The ball screw of a bench-top shake table thrusts against an upright pedestal on the base plate. Two of these parts brace the pedestal and carry the end-stop bumpers; 200 are needed a year. Heights are from the base, distances from the pedestal's inner face.

- Pedestal: 76.2 mm wide, with one part at each edge. An M5 screw comes through it at height 31, 31.75 mm from its middle.
- Base: M6 screws come up from below at 12 and 30 mm, on the same line.
- Bumper: 16 mm across, M5 x 10 stud, axis at height 14.3, mounting face at 56.4 mm.
- A 50 mm round cover sits on the pedestal between the two parts, centred at height 50.8. It leaves 13.1 mm at each side.
- Loads: 2.3 kN from each bumper toward the pedestal. The screw also pushes the pedestal with 2.8 kN either way at height 50.8, shared by the pair.

Two jobs meet here: a brace that must reach the height of the screw, and a low block for a bumper. I mill both as one profile from 12.7 mm 6061, which fits the 13.1 mm beside the cover.

The back is 52 mm high, so the pedestal leans on it right up to the thrust line at 50.8 mm. From a 12 mm land the edge falls at 45 degrees to a toe 22 mm high, which stands behind nearly the whole height of the bumper. A 10 mm radius joins slope and toe, with no sharp inner corner for the cutter or for stress.

The bumper's 2.3 kN over the toe's 12.7 x 22 mm is under 10 MPa, so strength does not set the thickness; the threads do. M5 and M6 holes need metal on both sides. All of them lie at mid-thickness, so the same part serves left and right.

The model, in CadQuery:

```python
"""Gusset, lying on its side: x runs from the pedestal's inner face, y up from the base, z through the thickness."""

import math
import cadquery as cq

BASE_L = 609.6
EDGE = 0.5
TRAVEL = 76.2  # the working stroke, to each side of the middle
LIMIT = TRAVEL + 1.3  # the outer sensors trip here
STOP = LIMIT + 2  # the bumpers are met here, and have 13 more to give before metal meets
PITCH = {3: 0.5, 4: 0.7, 5: 0.8, 6: 1}
BLIND = {3: (8.5, 10.5), 4: (10, 12.5), 5: (13.5, 16), 6: (15, 18)}  # depth of thread, depth of drill
AXIS_H = 50.8
BRACKET_Y = -110
BRACKET_DROP = 44.5
BRACKET_FACE = BRACKET_Y - 3.5
BUMPER_D = 16
BUMPER_L = 30
BUMPER_LOW = BUMPER_D / 2 - BRACKET_DROP
PEDESTAL_T = 25.4
PEDESTAL_Y = PEDESTAL_T - BASE_L / 2  # its inner face
GUSSET_H, GUSSET_T, GUSSET_LAND, GUSSET_SCREW_H = 52, 12.7, 12, 31
GUSSET_L = BRACKET_FACE - STOP - BUMPER_L - PEDESTAL_Y
TOE_H, TOE_R = 22, 10  # the 45 degree slope runs out in a toe that carries a bumper
GUSSET_FEET = (12, 30)

GUSSET_KNEE = (GUSSET_LAND + GUSSET_H - TOE_H, TOE_H)
GUSSET_OUTLINE = [(0, 0), (GUSSET_L, 0), (GUSSET_L, TOE_H), GUSSET_KNEE, (GUSSET_LAND, GUSSET_H), (0, GUSSET_H)]


def tapped(face, places, m):
    """Blind tapped holes, each ending in the point of a 140 degree drill."""
    thread, drill = BLIND[m]
    r = (m - PITCH[m]) / 2
    tip = drill + r * math.tan(math.radians(20))
    hole = (
        cq.Workplane("XZ")
        .polyline([(0, 0), (m / 2, 0), (m / 2, -thread), (r, -thread), (r, -drill), (0, -tip)])
        .close()
        .revolve(360, (0, 0), (0, 1))
        .val()
    )
    return face.pushPoints(places).eachpoint(lambda loc: hole.moved(loc), True)


gusset = (
    cq.Workplane("XY")
    .polyline(GUSSET_OUTLINE)
    .close()
    .extrude(GUSSET_T)
    .edges(cq.selectors.NearestToPointSelector((*GUSSET_KNEE, GUSSET_T / 2)))
    .fillet(TOE_R)
    .faces("|Z")
    .edges()
    .chamfer(EDGE)
)

back = cq.Workplane("ZY", origin=(0, 0, GUSSET_T / 2))
toe = cq.Workplane("YZ", origin=(GUSSET_L, 0, GUSSET_T / 2))
foot = cq.Workplane("XZ", origin=(0, 0, GUSSET_T / 2))

gusset = (
    gusset.cut(tapped(back, [(0, GUSSET_SCREW_H)], 5))
    .cut(tapped(toe, [(AXIS_H + BUMPER_LOW, 0)], 5))
    .cut(tapped(foot, [(x, 0) for x in GUSSET_FEET], 6))
)

result = gusset
```
